- Drives the rotor gear of a small toy drone from its motor.
- Motor shaft: 1 mm, with a knurled end. It stands 5 mm out of the can, and the first 0.5 mm is taken by the motor's boss.
- Mating gear: an acetal crown gear of 56 teeth, module 0.3, pressure angle 20°, on an axis that crosses the motor's at 90°, 10.5 mm from the can's face. Its teeth lie 8.15 to 9.1 mm from that axis. Seen from the motor axis, their tips are at 1.16 mm and their roots at 1.88 mm.
- Reduction wanted: about 6.2 to 1.
- Duty: up to 1.3 N mm and 38,600 rpm, dry, in flights of some nine minutes.
- It must not slip on the shaft, and there is no room for a fastener.
- 400,000 a year, four to a drone.

A reduction of 6.2 from 56 teeth gives 9 teeth. So few teeth are weak at the root, so I make them 0.51 mm thick at the pitch circle, where half the pitch would be 0.47. The tip radius is 1.72 mm, which overlaps the gear's teeth by 0.56 mm and leaves 0.16 mm to their roots. The tooth force is 1.3 / 1.35 = 0.96 N.

The pinion is moulded in nylon, PA6. It runs dry against acetal, and it stretches over the shaft where a brittle plastic would split. The bore is 0.94 mm for the 1 mm shaft, with limits of 0.03 either way so that the fit always grips. Between bore and tooth root 0.55 mm of material remains.

The gear uses only 0.95 mm of the pinion's length. I make it 3.9 mm long for grip on the shaft; set flush with the shaft's end, it stays 0.6 mm off the motor's boss. A small chamfer starts the press.

CAD program (build123d, mm):

```python
"""Pinion."""

import math
from functools import cache
from build123d import *

MODULE = 0.3
PRESSURE = 20
PINION_TEETH = 9
PINION_TOOTH, PINION_TIP, PINION_ROOT, PINION_LONG, PINION_BORE = 0.51, 1.72, 1.02, 3.9, 0.94


def polar(r, angle, origin=(0, 0)):
    return origin[0] + r * math.cos(math.radians(angle)), origin[1] + r * math.sin(math.radians(angle))


def outline(points, z=0, arcs=()):
    """A closed wire at height z; the points numbered in arcs are the middles of arcs."""
    at = [Vector(x, y, z) for x, y in points]
    ends = [k for k in range(len(at)) if k not in arcs]
    return Wire([Edge.make_three_point_arc(at[a], at[(a + 1) % len(at)], at[b]) if (a + 1) % len(at) in arcs else Edge.make_line(at[a], at[b])
                 for a, b in zip(ends, ends[1:] + ends[:1])])


def lead_in(d, z, way, at=(0, 0), size=0.3):
    """The chamfer at the mouth of a bore that runs from z along way."""
    return Solid.make_cone(d / 2 + size, d / 2 - 0.1, size + 0.1, Plane((*at, z), z_dir=(0, 0, way)))


def involute(angle):
    return math.tan(angle) - angle


def pinion_half_tooth(r):
    """Half the angle that a pinion's tooth takes at radius r, and the pressure angle there."""
    pitch = MODULE * PINION_TEETH / 2
    pressure = math.acos(min(pitch * math.cos(math.radians(PRESSURE)) / r, 1))
    return PINION_TOOTH / 2 / pitch + involute(math.radians(PRESSURE)) - involute(pressure), pressure


@cache
def make_pinion():
    base = MODULE * PINION_TEETH / 2 * math.cos(math.radians(PRESSURE))
    flank = [(r, math.degrees(pinion_half_tooth(r)[0])) for r in (PINION_ROOT - 0.1, base, (base + PINION_TIP) / 2, PINION_TIP)]
    tooth = [polar(r, -a) for r, a in flank] + [polar(r, a) for r, a in flank[::-1]]
    with BuildPart() as pinion:
        with BuildSketch():
            Circle(PINION_ROOT)
            with PolarLocations(0, PINION_TEETH):
                add(Face(outline(tooth, 0, (2, 5))))
            Circle(PINION_BORE / 2, mode=Mode.SUBTRACT)
        extrude(amount=PINION_LONG)
        add(lead_in(PINION_BORE, 0, 1, size=0.15), mode=Mode.SUBTRACT)
    return pinion.part


result = make_pinion()
```
